Two of these go into each window cleaning robot, 200,000 a year. The part holds a motor, its worm and a worm wheel in mesh. Origin: the wheel's pin axis, at the top of the chassis boss below it; x runs along the motor shaft.

- Pin: 5 across, z -3.3 to 18.7; its lower end sits in the chassis.
- Worm wheel: 27.5 across, z 10.6 to 16.6; its pinion, 13.7 across, starts at z 2.5 and meets an output gear centred at (-19.2, 26.4).
- Motor: face at x -14.5, axis y -15.73, z 13.6. Spigot 10 across; M2.5 holes 8 above and below the axis.
- Worm: 7.2 across, ends at x 8.5. Its bush is 6 outside and 4 long, with a 9 x 1.5 flange facing the worm at x 8.8.
- Chassis: 3 mm peg at (-8.5, -15.73); bosses for 2.9 mm tapping screws, top z 6.6, at (-2.2, -28) and (17.8, -7.6).
- Inner cover, above: inside radius 14.3 about the motor's axis up to x -9.2, and 7.4 from there to x 14; z 19.1 from y -13.8 out to beyond the pin, and z 11.9 over the screw bosses.

Peak loads: 33 N along the worm, 71 N from the pinion. Greased, up to 40 °C and warmer by the motor.

The worm mesh depends on the distance between motor axis and pin, so one piece holds both, along with the worm's far bush. Glass-filled nylon is stiff and stands the motor's heat and the grease. At 200,000 a year it is moulded, with slides for the gear room, the motor's seat and the bush's seat.

Floor and end walls are 2.4 mm thick, roof and back 1.8 mm. Floor and roof both grip the pin, with 0.04 mm of interference, so the pinion's 71 N doesn't tilt it. The side toward the output gear is open, which lets the wheel slide in and the pinion reach its mate. A window in the top admits grease to the worm.

The far end wall's inner face, at x 10.3, is square to the bush's bore, so that the bush's flange seats flat: half a degree of draft would lean 0.08 mm over the flange's 9 mm. The gear room's other walls keep that draft to free the slide. The window is 22.4 mm long at its foot and runs 0.1 mm into the far end wall; if it stopped 0.1 mm short, it would leave a ridge behind the flange's top. The flange bears on the wall below the window's foot, with two thirds of its ring.

The front edge of that wall is bevelled 1 x 1 mm on the inside, from the ear up to the roof, which leaves 0.6 mm to the worm wheel's teeth. Left sharp, it would reach 0.01 mm into their tip circle, and the wheel has 0.05 mm of play on its pin besides.

The motor's seat is 10.1 mm, wide enough for the 7.2 mm worm to pass on its motor.

The pin locates the frame in the chassis. The peg enters a slot of 3.8 x 3.1 mm that points at the pin, so it stops rotation but doesn't fight the pin over their distance. Two ears with 3.3 mm holes take the screws.

The part in CadQuery (millimetres):

```python
"""Gear frame. Holds the motor by its face, the worm's far end in a bush, and both ends of the worm wheel's pin, so that one piece sets the mesh.
Drawn where it stands in the robot: the brief's origin is at (94.16, -26.37, 20.9) here, and the axes run the same way."""

import math
import cadquery as cq

WHEEL_X = 75  # the output gear's axis from the robot's middle; the front is -x
CLEAR_D = 3.3
PRESS = 0.04
FLOOR_Z = 20.3
SPUR_MODULE = 1
PINION_TEETH = 11
GEAR_TEETH = 54
SWELL = 0.1  # added to the spur gears' centres, for the nylon in damp air
WORM_MODULE, WORM_TEETH, WORM_PITCH_D = 0.8, 32, 5.6
LEAD_ANGLE = math.degrees(math.asin(WORM_MODULE / WORM_PITCH_D))
LEAD = math.pi * WORM_MODULE / math.cos(math.radians(LEAD_ANGLE))
WORM_LONG = 20.5
WORM_GAP = 2.5
SPUR_CENTRES = SPUR_MODULE * (PINION_TEETH + GEAR_TEETH) / 2 + SWELL
WORM_CENTRES = (WORM_PITCH_D + WORM_TEETH * LEAD / math.pi) / 2
PIN_ANGLE = -54  # of the worm wheel, seen from the output shaft
PIN = (WHEEL_X + SPUR_CENTRES * math.cos(math.radians(PIN_ANGLE)), SPUR_CENTRES * math.sin(math.radians(PIN_ANGLE)))
PIN_D, PIN_LONG, PIN_Z, PIN_BOSS_D = 5, 22, 17.6, 8.6  # ISO 2338
MOTOR_X, MOTOR_Y, MOTOR_Z = PIN[0] - 14.5, PIN[1] - WORM_CENTRES, 34.5  # middle of the motor's face
MOTOR_BOSS_D = 10
MOTOR_SCREW_R = 8
MOTOR_SCREW_D = 2.5
PINION_Z = 23.4
WORM_WHEEL_FACE = 6
HUMP_R = 14.3
WORM_BUSH = (3, 6, 4, 9, 1.5)
END_PLAY = 0.3
FRAME_WALL = 2.4
FRAME_Z = 20.9
FRAME_TOP = PIN_Z + PIN_LONG
FRAME_BACK, FRAME_FRONT, FRAME_WINDOW = MOTOR_Y - 6.7, MOTOR_Y + 6.7, MOTOR_Y + 3.5
FRAME_ROOF = MOTOR_Z + WORM_WHEEL_FACE / 2 + END_PLAY
FRAME_END = MOTOR_X + WORM_GAP + WORM_LONG + END_PLAY + WORM_BUSH[4]  # the face that the worm's bush seats on
FRAME_SCREWS, FRAME_EAR_D, FRAME_EAR_Z = [(92, -54.4), (112, -34)], 7, 27.5
FRAME_PEG, FRAME_PEG_D = (MOTOR_X + 6, MOTOR_Y), 3  # with the gear pin, it sets the frame in the chassis
TUNNEL_X = FRAME_END + FRAME_WALL + 1.3


def lean(high, draft):
    return abs(high) * math.tan(math.radians(draft))


def slab(at, long, wide, z0, z1, draft):
    """A block, long x wide at z0, that widens toward z1."""
    grow = lean(z1 - z0, draft)
    return (
        cq.Workplane("XY", origin=(*at, z0))
        .rect(long, wide)
        .workplane(offset=z1 - z0)
        .rect(long + 2 * grow, wide + 2 * grow)
        .loft(ruled=True)
    )


def rod(d, x0, x1, up=0):
    """A cylinder along the x axis, up from the worm's axis."""
    return cq.Workplane("YZ", origin=(x0, MOTOR_Y, MOTOR_Z + up)).circle(d / 2).extrude(x1 - x0)


def lug(z0, z1):
    """Floor or roof of the gear frame: from the window out to the lug round the gear pin."""
    x0, x1, back = MOTOR_X + FRAME_WALL + 0.3, FRAME_END - 0.3, FRAME_WINDOW + 0.5
    ends = [
        (PIN[0] + PIN_BOSS_D / 2 * math.cos(math.radians(angle)), PIN[1] + PIN_BOSS_D / 2 * math.sin(math.radians(angle)))
        for angle in (48, 90, 130)
    ]
    return (
        cq.Workplane("XY", origin=(0, 0, z0))
        .moveTo(*ends[0])
        .threePointArc(ends[1], ends[2])
        .lineTo(x0, FRAME_FRONT)
        .lineTo(x0, back)
        .lineTo(x1, back)
        .lineTo(x1, FRAME_FRONT)
        .close()
        .extrude(z1 - z0)
    )


def seat(d, mouth, floor):
    """A plain bore with a lead-in at its mouth."""
    step = math.copysign(0.4, floor - mouth)
    return (
        cq.Workplane("XZ")
        .polyline([(0, mouth), (d / 2 + 0.4, mouth), (d / 2, mouth + step), (d / 2, floor), (0, floor)])
        .close()
        .revolve(360, (0, 0, 0), (0, 1, 0))
    )


def frame_pocket(reach):
    """The room for worm and worm wheel in the gear frame, which widens toward its open side, as far as y = reach.
    Its far end stays square to the worm's axis, since the bush's flange seats there."""
    x0, x1, z0, z1 = MOTOR_X + FRAME_WALL, FRAME_END, PINION_Z - 0.1, FRAME_ROOF
    sections = []
    for y in (FRAME_BACK + 1.8, reach):
        across, up = [math.tan(math.radians(0.5)) * (y - middle) for middle in (MOTOR_Y, PIN[1] - PIN_BOSS_D / 2)]
        section = cq.Sketch().rect(x1 - x0 + across, z1 - z0 + 2 * up).vertices().fillet(0.5).reset()
        sections.append(section.moved(cq.Location(cq.Vector((x0 - across + x1) / 2, (z0 + z1) / 2, -y))))
    return cq.Workplane("XZ").placeSketch(*sections).loft(ruled=True)


ear_top, outer = FRAME_EAR_Z + FRAME_WALL, FRAME_END + FRAME_WALL
long, heel = FRAME_END - MOTOR_X - FRAME_WALL, FRAME_SCREWS[1][1] + 2.5

# of the motor's plate, for the upper screw
head_y, head_z = 3.3 * math.cos(math.radians(20)), MOTOR_Z + MOTOR_SCREW_R + 3.3 * math.sin(math.radians(20))
head = (
    cq.Workplane("YZ", origin=(MOTOR_X, 0, 0))
    .moveTo(MOTOR_Y + head_y, head_z)
    .threePointArc((MOTOR_Y, MOTOR_Z + MOTOR_SCREW_R + 3.3), (MOTOR_Y - head_y, head_z))
    .lineTo(MOTOR_Y - 4.6, FRAME_TOP)
    .lineTo(MOTOR_Y + 4.6, FRAME_TOP)
    .close()
    .extrude(FRAME_WALL + 1)
    .intersect(slab((MOTOR_X, MOTOR_Y), 2 * FRAME_WALL, 12, FRAME_TOP, MOTOR_Z + HUMP_R, -0.5))
)

middle = ((MOTOR_X - 1 + outer) / 2, MOTOR_Y)
lower, upper = [slab(middle, outer - MOTOR_X + 1, FRAME_FRONT - FRAME_BACK, FRAME_EAR_Z, z, -0.5) for z in (FRAME_Z, FRAME_TOP)]

# squares the motor's face, and bevels the back
trim = (
    cq.Workplane("YZ", origin=(MOTOR_X, 0, 0))
    .polyline([
        (FRAME_BACK - 2.1, MOTOR_Z - 0.1),
        (FRAME_BACK - 2.1, FLOOR_Z),
        (heel, FLOOR_Z),
        (heel, FRAME_TOP + 2.6),
        (MOTOR_Y - 2.5, FRAME_TOP + 2.6),
    ])
    .close()
    .extrude(outer + 1 - MOTOR_X)
)
body = lower.union(upper).intersect(trim)

# the end wall runs on under the far ear; the gear room trims its inside
body = body.union(
    slab(
        (FRAME_END + FRAME_WALL / 2 - 0.05, (heel + FRAME_FRONT - 1) / 2),
        FRAME_WALL + 0.1, heel - FRAME_FRONT + 1, FRAME_EAR_Z, FRAME_Z, -0.5,
    )
)

# the window through which the worm is greased; it leaves no ridge behind the bush's flange
body = body.cut(slab((FRAME_END - long / 2 + 0.1, FRAME_WINDOW - 4.5), long, 9, MOTOR_Z + 2, FRAME_TOP + 1, 0.5))

body = body.union(head).union(lug(FRAME_TOP, FRAME_ROOF - 0.3)).union(lug(FRAME_Z, PINION_Z + 0.2))

# The gear frame's two ears: one behind the worm, one beyond its end.
for (x, y), (dx, dy), angle in zip(FRAME_SCREWS, ((0, 2), (-2.5, 0)), (90, 0)):
    body = body.union(
        cq.Workplane("XY", origin=(x + dx, y + dy, FRAME_EAR_Z))
        .slot2D(2 * math.hypot(dx, dy) + FRAME_EAR_D, FRAME_EAR_D, angle)
        .extrude(FRAME_WALL)
    )

body = body.cut(frame_pocket(PIN[1] + PIN_BOSS_D))

# bevels the far end wall's front edge by 1, clear of the worm wheel's teeth
body = body.cut(
    cq.Workplane("XY", origin=(0, 0, ear_top))
    .polyline([
        (FRAME_END - 0.6, FRAME_FRONT - 1.6),
        (FRAME_END + 1.6, FRAME_FRONT + 0.6),
        (FRAME_END - 0.6, FRAME_FRONT + 0.6),
    ])
    .close()
    .extrude(FRAME_ROOF - ear_top)
)

# Along x: for the motor's boss and screws, and for the worm's bush and the driver of the lower screw.
body = body.cut(
    seat(MOTOR_BOSS_D + 0.1, 0, FRAME_WALL + 0.3)
    .rotate((0, 0, 0), (0, 1, 0), 90)
    .translate((MOTOR_X, MOTOR_Y, MOTOR_Z))
)
for side in (-1, 1):
    body = body.cut(rod(MOTOR_SCREW_D + 0.3, MOTOR_X, MOTOR_X + FRAME_WALL + 0.3, side * MOTOR_SCREW_R))
body = body.cut(rod(WORM_BUSH[1] - PRESS, FRAME_END - 0.3, TUNNEL_X))
body = body.cut(rod(5.6, FRAME_END - 0.3, TUNNEL_X, -MOTOR_SCREW_R))

body = body.cut(seat(PIN_D - PRESS, FRAME_TOP, FRAME_Z).translate((*PIN, 0)))
body = body.cut(
    cq.Workplane("XY", origin=(0, 0, FRAME_EAR_Z - 1))
    .pushPoints(FRAME_SCREWS)
    .circle(CLEAR_D / 2)
    .extrude(FRAME_WALL + 2)
)
body = body.cut(
    cq.Workplane("XY", origin=(*FRAME_PEG, FRAME_Z - 1))
    .slot2D(
        FRAME_PEG_D + 0.8,
        FRAME_PEG_D + 0.1,
        math.degrees(math.atan2(PIN[1] - FRAME_PEG[1], PIN[0] - FRAME_PEG[0])),
    )
    .extrude(PINION_Z + 1 - (FRAME_Z - 1))
)

result = body
```
